Below the gears of a robot's torch axis, one piece must hold the output bearing and close the grease space.

Positions from the tool axis, heights from the wrist's bending axis:
- Gear case above, joint at −173, metal on metal with a film of liquid gasket as its seal. Its outline wraps circles at (0,0) r 59, (±34,52) r 10, (−99,30) and (−99,−27) r 12
- M4 screws pass from below: six on a 106 mm circle from 30°, two at (−102,32) and (−102,−29)
- 4 mm dowels at (53,0) and (−64,−38)
- Crossed roller bearing 60 × 90 × 13, from −189 to −176
- Retainer below, its plate at −193.2, 0.2 mm clear of the housing: its spigot clamps the outer ring, with a 1.5 mm O-ring round it
- A 70 mm gear hub turns inside, above the bearing
- Pinion at (−74,0): its end screw reaches down to −176
- Grease must drain, M8 × 1
- Tilting load 10 N m; 1,000 a year

The bearing's thin outer ring takes the shape of its seat, so the seat has to be bored true. I mill the housing from 25 mm 6061 plate, to the gear case's outline so that the joint has no step. Both sides are faced, down to 20 mm: rolled plate varies in thickness by more than the retainer's 0.2 mm gap, and without that gap the spigot would not clamp the ring.

The seat is 90 mm, open from below. It stops at a shoulder 3 mm thick with an 82 mm hole, which supports the outer ring and clears the gear's hub by 6 mm. A 1.9 mm chamfer at the mouth holds the O-ring.

Under the pinion a pocket 56 mm across and 11 mm deep clears the end screw and collects grease, with the drain in its 9 mm floor. I centre it at x −78, not on the pinion: that leaves 5 mm of wall to the bearing seat instead of 1. One dowel has a round hole, the other a slot pointing at it.

The model, in build123d:

```python
"""Bearing housing."""

import math
from typing import NamedTuple
from build123d import *

DRAFT = 1.5
STOCK = 3  # sets the default depth of a milled face, unused here; the blank is drawn to finished size
SLOT_PLAY, SLOT_RUN = 0.02, 1  # room of a clocking dowel across its slot, and each way along it
PILOT_LEAD = 2.1
PORT_D = 8
PORT_PITCH = 1
PITCH = {3: 0.5, 4: 0.7, 5: 0.8, 6: 1, 8: 1.25, 10: 1.5, 12: 1.75, 14: 2}  # ISO 261
CLEAR = {3: 3.4, 4: 4.5, 5: 5.5, 6: 6.6, 8: 9, 10: 11, 12: 13.5, 14: 15.5, 16: 18}  # ISO 273 medium, but for M16, which has 17.5 there
GEAR_SPLIT = -173
GEAR_BOTTOM = -193
GEAR_CASE_R = 59
MODULE = 1
J6_TEETH = (90, 58)
POD_X = -MODULE * sum(J6_TEETH) / 2
J6_BEARING, J6_BEARING_Z = (60, 90, 13), -189
RETAINER_PCD = 106
RETAINER_GAP = 0.2
X, Y, Z = Vector(1, 0, 0), Vector(0, 1, 0), Vector(0, 0, 1)


def facing(at, out, across=None):
    """The plane through a point that looks along out."""
    return Plane(Vector(at), across or (Y if abs(Vector(out).X) > 0.9 else X), Vector(out))


def polar(r, angle, z=0):
    return Vector(r * math.cos(math.radians(angle)), r * math.sin(math.radians(angle)), z)


def ring(at, out, pcd, count, start=0):
    return [facing(at, out).from_local_coords(polar(pcd / 2, start + 360 * k / count)) for k in range(count)]


def shifted(points, by):
    return [Vector(p) + by for p in points]


def outline(circles, out=Z, level=0, inset=0):
    """The face inside a band drawn anticlockwise round circles (u, v, r); a negative r is a hollow. u and v are the two axes beside out."""
    lay = lambda p: (level, p.X, p.Y) if out.X else (p.X, level, p.Y) if out.Y else (p.X, p.Y, level)
    wheels = [(Vector(u, v), r - inset) for u, v, r in circles]
    pairs = list(zip(wheels, wheels[1:] + wheels[:1]))
    normals = [math.degrees(math.atan2((b - a).Y, (b - a).X) - math.acos((r - s) / (b - a).length)) for (a, r), (b, s) in pairs]
    edges = []
    for k, ((a, r), (b, s)) in enumerate(pairs):
        come, go = normals[k - 1], normals[k]
        turn = (go - come) % 360 if r > 0 else -((come - go) % 360)
        edges.append(Edge.make_three_point_arc(*(lay(a + polar(r, t)) for t in (come, come + turn / 2, go))))
        edges.append(Edge.make_line(lay(a + polar(r, go)), lay(b + polar(s, go))))
    face = Face(Wire(edges))
    return face if face.normal_at().dot(out) > 0 else -face


def boss(circles, out, level, height, edge=0, inset=0, draft=DRAFT):
    """A drafted block on an outline, its far edge rounded."""
    with BuildPart(mode=Mode.PRIVATE) as block:
        extrude(outline(circles, out, level, inset), amount=height, taper=draft)
        if edge:
            fillet(block.faces().sort_by(Axis((0, 0, 0), out))[-1].edges(), edge)
    return block.part


def turned(profile, at=(0, 0, 0), out=Z):
    """A solid of revolution from corners (r, height) or (r, height, fillet)."""
    plane = facing(at, out)
    with BuildPart(mode=Mode.PRIVATE) as solid:
        with BuildSketch(Plane(plane.origin, plane.x_dir, -plane.y_dir)) as half:
            Polygon(*[p[:2] for p in profile], align=None)
            for r, height, radius in (p for p in profile if len(p) > 2):
                fillet(half.vertices().sort_by_distance((r, height, 0))[0], radius)
        revolve(axis=Axis(plane.origin, plane.z_dir))
    return solid.part


def cut(*tools):
    if tools:
        add(list(tools), mode=Mode.SUBTRACT)


class Bore(NamedTuple):
    """A round seat, recess or spot face: at is the middle of its floor, and it opens along out."""
    name: str
    at: tuple
    out: Vector
    d: float
    depth: float
    lead: float = 0  # lead-in chamfer of a seat that fits

    def cutters(self):
        r = self.d / 2
        mouth = [(r, self.depth - self.lead), (r + self.lead, self.depth)] if self.lead else [(r, self.depth)]
        return [turned([(0, 0), (r, 0), *mouth, (0, self.depth)], self.at, self.out)]


class Flat(NamedTuple):
    """A milled face or pocket: all that stands above level inside the outline."""
    name: str
    circles: list
    out: Vector
    level: float
    depth: float = 3 * STOCK
    fits: bool = False  # a slot whose flanks are finished to size

    def cutters(self):
        return [Solid.extrude(outline(self.circles, self.out, self.level), self.out * self.depth)]


class Holes(NamedTuple):
    """Drilled holes from their mouths; thread is the tapped depth of a metric thread d."""
    name: str
    spots: list
    out: Vector
    d: float
    depth: float
    thread: float = 0
    reamed: bool = False
    pointed: bool = False  # ends in the drill's cone
    fine: float = 0  # pitch, if not the coarse one

    @property
    def pitch(self):
        return self.fine or PITCH[self.d]

    @property
    def drill(self):
        return round(self.d - self.pitch + 0.01, 1) if self.thread else self.d

    def cutters(self):
        r, core = self.d / 2, self.drill / 2
        foot = [(r, -self.thread), (core, -self.thread), (core, -self.depth)] if 0 < self.thread < self.depth else [(r, -self.depth)]
        hole = turned([(0, 1), (r, 1), *foot, (0, -self.depth - 0.6 * r * self.pointed)])
        return [Plane(Vector(p), z_dir=self.out).location * hole for p in self.spots]


def ports(name, spots, out, depth, thread=None):
    return Holes(name, spots, out, PORT_D, depth, thread or depth, fine=PORT_PITCH)


def dowel_slot(at, out, pivot, d, depth, run=SLOT_RUN, name="dowel slot"):
    """A dowel's slot, which points at the pilot or first dowel that centres the piece."""
    half = (Vector(at) - Vector(pivot)).normalized() * run
    ends = [[v for v, along in zip(Vector(at) + half * side, out) if not along] for side in (-1, 1)]
    return Flat(name, [(*end, (d + SLOT_PLAY) / 2) for end in ends], out, (Vector(at).dot(out) - depth) * sum(out), depth, fits=True)


def machine(features):
    for feature in features:
        if not isinstance(feature, Holes):
            cut(*feature.cutters())
    cut(*[tool for feature in features if isinstance(feature, Holes) for tool in feature.cutters()])


GEAR_OUTLINE = [(0, 0, GEAR_CASE_R), (34, 52, 10), (-34, 52, 10), (-99, 30, 12), (-99, -27, 12)]
RETAINER_SPOTS = ring((0, 0, 0), Z, RETAINER_PCD, 6, 30)
TAIL_SPOTS = [Vector(-102, 32, 0), Vector(-102, -29, 0)]
SPLIT_DOWELS = [(RETAINER_PCD / 2, 0, GEAR_SPLIT), (-64, -38, GEAR_SPLIT)]
J6_DRAIN = ports("grease drain", [(POD_X - 12, 0, GEAR_BOTTOM)], -Z, 15, 10)
BEARING_HOUSING_CUTS = [
    Bore("bearing seat", (0, 0, J6_BEARING_Z + J6_BEARING[2]), -Z, J6_BEARING[1], J6_BEARING_Z + J6_BEARING[2] - GEAR_BOTTOM, PILOT_LEAD - RETAINER_GAP),
    Bore("shoulder", (0, 0, GEAR_SPLIT + 0.5), -Z, J6_BEARING[1] - 8, 3.5),
    Holes("screw holes", shifted(RETAINER_SPOTS + TAIL_SPOTS, Z * GEAR_BOTTOM), -Z, CLEAR[4], 21),
    Bore("grease pocket", (POD_X - 4, 0, GEAR_BOTTOM + 9), Z, 56, GEAR_SPLIT - GEAR_BOTTOM - 9),
    J6_DRAIN,
    Holes("dowel", SPLIT_DOWELS[:1], Z, 4, 7, reamed=True),
    dowel_slot(SPLIT_DOWELS[1], Z, SPLIT_DOWELS[0], 4, 7),
]
blank = boss(GEAR_OUTLINE, Z, GEAR_BOTTOM, GEAR_SPLIT - GEAR_BOTTOM, draft=0)
features = BEARING_HOUSING_CUTS

with BuildPart() as piece:
    add(blank)
    machine(features)

result = piece.part
```
